A parallel gripper has two of these sliding carriers, which hold its fingers. Datum: gripper centre line x 0, robot face z 0, jaw shut.

- Guide: channel 36 wide, floor z 104, rails' top z 141, ending at x 117. Three grooves a side at z 110.2, 118.4, 126.6: 6.6 wide at the mouth, 7 deep, 15° flanks.
- Travel: 25 outwards, without passing x 117.
- Drive: a wedge's 45° T-slide, falling outwards, 29 wide, 8 thick, on a 15 neck 8 high, which stands on the wedge's core, also 29 wide; outer face through x 25, z 112.5; its roots are R1.5. It pulls and pushes.
- A cover spans x ±26, underside z 138.5.
- Finger: two M12 at x 38 and 78, 16 mm centring sleeves, seated above the rails.
- A steel switch target, 19.8 x 10.9, is set along the underside from x 53 to 85 and locked by an M5 screw.
- Loads: 1,805 N at z 178; 2,500 N axial.
- Any jaw must fit any gripper; 1,200 a year.

Long wear and free exchange settle this piece: 16MnCr5, milled soft, case-hardened, then ground to size, so no jaw is paired with its housing.

The body runs from x 0.5 to 92 and ends flush with the guide when open. Its ribs leave 0.035 mm on each flank, about 0.02 once the grooves are anodised, and 0.3 at the tips, so only the flanks bear. The finger force tilts the jaw with 1,805 × 59.6 = 108 N·m, which the 91.5 mm length turns into about 2.3 MPa. The gaps between ribs are widened to 2.5 mm at the root, to let the grinding wheel run out.

The slanted slot is 29.6 wide and 8.06 thick. Its lips stand 18.6 apart to clear the slide's roots, and have R1.5 at their own, since they carry the grip.

The inner end stays at z 138 to pass under the cover. From x 27 a pad rises to z 143, so the finger clears the rails by 2 mm. A 20 mm slot underneath holds the switch target.

CAD program (FreeCAD, mm):

```python
"""Base jaw."""

import FreeCAD as App
import Part
from FreeCAD import Vector
from math import radians, tan

# Threads: d, pitch, core
M5 = (5, 0.8, 4.2)
M12 = (12, 1.75, 10.2)
RUN_OUT = 3  # pitches of core hole beyond a blind thread
LEAD_IN, SMALL_LEAD_IN = 0.5, 0.3
EDGE = 0.5
STROKE = 25  # each jaw
LENGTH = 234
CHANNEL_WIDTH = 36
RIB_COUNT, RIB_PITCH, RIB_TOP_Z = 3, 8.2, 126.6
RIB_ROOT, RIB_DEPTH, RIB_ANGLE = 6.6, 7, 15
RIB_ZS = [RIB_TOP_Z - i * RIB_PITCH for i in range(RIB_COUNT)]
FLANK_PLAY = 0.035
WEDGE_ANGLE = 45
WEDGE_TOP_Z = 112.5
WEDGE_LENGTH, WEDGE_TOP_LENGTH, WEDGE_WIDTH = 90, 50, 29
SLIDE_THICK, SLIDE_GROOVE, NECK_WIDTH = 8, 8, 15
SLIDE_PLAY, SIDE_PLAY = 0.03, 0.3
SLIDE_ROOT = 1.5  # the radius at the roots of the slides and of the jaws' lips, which carry the grip
NECK_PLAY = SLIDE_ROOT + SIDE_PLAY
JAW_X0, JAW_X1 = 0.5, LENGTH / 2 - STROKE
JAW_WIDTH, JAW_RIB_WIDTH = 35.6, 49.4
JAW_Z, JAW_STEP_Z, JAW_TOP_Z, JAW_PAD_X = 104.5, 138, 143, 27
RIB_LEAD_IN = 4  # on the ribs' tips; their flanks have the usual lead-in
RELIEF_WIDTH = 2.5  # the gaps between the ribs are widened at the root for the grinding wheel
RELIEF_ZS = [z - RIB_PITCH / 2 for z in RIB_ZS[:-1]]
FINGER_HOLE_X, FINGER_HOLE_PITCH, JAW_THREAD_DEPTH, JAW_DRILLED = 38, 40, 20.5, 23.5
FINGER_HOLES = [FINGER_HOLE_X, FINGER_HOLE_X + FINGER_HOLE_PITCH]
SLEEVE_D = 16
SLEEVE_LENGTH = 8.6
CAM_SLOT_X, CAM_SLOT_WIDTH, CAM_SLOT_Z, CAM_SLOT_R = 51, 20, 115.5, 3.5
CAM_SCREW_Y = 4
CAM_SCREW_Z = 110
CAM_THREAD_DEPTH = 16.5
UP = Vector(0, 0, 1)
RIGHT = Vector(1, 0, 0)
SLOPE = App.Placement(Vector(WEDGE_TOP_LENGTH / 2, 0, WEDGE_TOP_Z),
                      App.Rotation(Vector(0, 1, 0), 90 - WEDGE_ANGLE))


def holes(shape, spots, face, d, depth, lead_in=0.0):
    """Round holes at spots, into a face that looks the given way."""
    inward = face * -1
    for spot in spots:
        shape = shape.cut(Part.makeCylinder(d / 2, depth, spot, inward))
        if lead_in:
            shape = shape.cut(Part.makeCone(d / 2 + lead_in, d / 2, lead_in, spot, inward))
    return shape


def core_depth(thread, depth):
    d, pitch, core = thread
    return depth + RUN_OUT * pitch


def tapped(shape, spots, face, thread, depth, drilled=None, lead_in=SMALL_LEAD_IN):
    """Tapped holes: the thread at its major diameter, and the core hole beyond it."""
    d, pitch, core = thread
    shape = holes(shape, spots, face, d, depth, lead_in)
    return holes(shape, spots, face, core, drilled or core_depth(thread, depth))


def flank_half(y, play=0.0):
    """Half the thickness of a rib at y from the middle."""
    return RIB_ROOT / 2 - (y - CHANNEL_WIDTH / 2) * tan(radians(RIB_ANGLE)) - play


def guide_section(root, tip, bottom, top, play=0.0):
    """The (y, z) corners of the channel, or of the jaw that runs in it."""
    side = [(root, bottom)]
    for z in reversed(RIB_ZS):
        side += [(root, z - flank_half(root, play)), (tip, z - flank_half(tip, play)),
                 (tip, z + flank_half(tip, play)), (root, z + flank_half(root, play))]
    side.append((root, top))
    return side + [(-y, z) for y, z in reversed(side)]


def prism(points, direction):
    """A closed polygon, extruded."""
    return Part.Face(Part.makePolygon(points + points[:1])).extrude(direction)


def slope_box(length, width, bottom, top):
    """A box centred on the slope's origin, between two heights along the slope's normal."""
    return Part.makeBox(length, width, top - bottom, Vector(-length / 2, -width / 2, bottom))


# The ribbed body, with the reliefs between its ribs
section = guide_section(JAW_WIDTH / 2, JAW_RIB_WIDTH / 2, JAW_Z, JAW_STEP_Z, FLANK_PLAY)
jaw = prism([Vector(JAW_X0, y, z) for y, z in section], RIGHT * (JAW_X1 - JAW_X0))
for z in RELIEF_ZS:
    for y in (JAW_WIDTH / 2, -JAW_WIDTH / 2 - RIB_DEPTH):
        jaw = jaw.cut(Part.makeBox(JAW_X1 - JAW_X0, RIB_DEPTH, RELIEF_WIDTH,
                                   Vector(JAW_X0, y, z - RELIEF_WIDTH / 2)))
jaw = jaw.removeSplitter()

# Its inner end leads into the grooves
inner_end = min(jaw.Faces, key=lambda f: f.CenterOfMass.x)
jaw = jaw.makeChamfer(LEAD_IN, inner_end.Edges)

# The raised pad
pad = Part.makeBox(JAW_X1 - JAW_PAD_X, JAW_WIDTH, JAW_TOP_Z - JAW_STEP_Z,
                   Vector(JAW_PAD_X, -JAW_WIDTH / 2, JAW_STEP_Z))
jaw = jaw.fuse(pad).removeSplitter()
jaw = jaw.makeChamfer(EDGE, [e for e in jaw.Edges if e.CenterOfMass.z > JAW_TOP_Z - 0.01])

tip = JAW_RIB_WIDTH / 2
for side in (1, -1):
    corner = [Vector(JAW_X0, side * (tip - RIB_LEAD_IN), JAW_Z),
              Vector(JAW_X0 + RIB_LEAD_IN, side * tip, JAW_Z),
              Vector(JAW_X0, side * tip, JAW_Z)]
    jaw = jaw.cut(prism(corner, UP * (JAW_TOP_Z - JAW_Z)))

# Slanted T-slot: room for the slide, round at the roots of the two lips, the gap between them, and room for the wedge's core
wide, lip_end = WEDGE_WIDTH + 2 * SIDE_PLAY, SLIDE_THICK + SLIDE_GROOVE - SIDE_PLAY
room = slope_box(WEDGE_LENGTH, wide, -SLIDE_THICK - SLIDE_PLAY, SLIDE_PLAY)
room = room.makeFillet(SLIDE_ROOT, [e for e in room.Edges
                                    if e.CenterOfMass.z < -SLIDE_THICK and e.Length > wide + 1])
neck = slope_box(WEDGE_LENGTH, NECK_WIDTH + 2 * NECK_PLAY, SLIDE_PLAY - WEDGE_WIDTH, SLIDE_PLAY)
core_room = slope_box(WEDGE_LENGTH, wide, -lip_end - WEDGE_WIDTH, -lip_end)
for cutter in (room, neck, core_room):
    jaw = jaw.cut(cutter.transformed(SLOPE.toMatrix()))

# Finger face: two M12 with seats for the centring sleeves
finger_spots = [Vector(x, 0, JAW_TOP_Z) for x in FINGER_HOLES]
jaw = tapped(jaw, finger_spots, UP, M12, JAW_THREAD_DEPTH, JAW_DRILLED)
jaw = holes(jaw, finger_spots, UP, SLEEVE_D, SLEEVE_LENGTH / 2, LEAD_IN)

# Slot for the switch cam, and the thread for its clamp screw
slot = Part.makeBox(JAW_X1 - CAM_SLOT_X, CAM_SLOT_WIDTH, CAM_SLOT_Z - JAW_Z,
                    Vector(CAM_SLOT_X, -CAM_SLOT_WIDTH / 2, JAW_Z))
slot = slot.makeFillet(CAM_SLOT_R, [e for e in slot.Edges
                                    if e.CenterOfMass.x < CAM_SLOT_X + 0.01 and e.Length < CAM_SLOT_WIDTH - 1])
jaw = jaw.cut(slot)
jaw = tapped(jaw, [Vector(CAM_SLOT_X, -CAM_SCREW_Y, CAM_SCREW_Z)], RIGHT, M5, CAM_THREAD_DEPTH, lead_in=0)

result = jaw.removeSplitter()
Part.show(result)
```
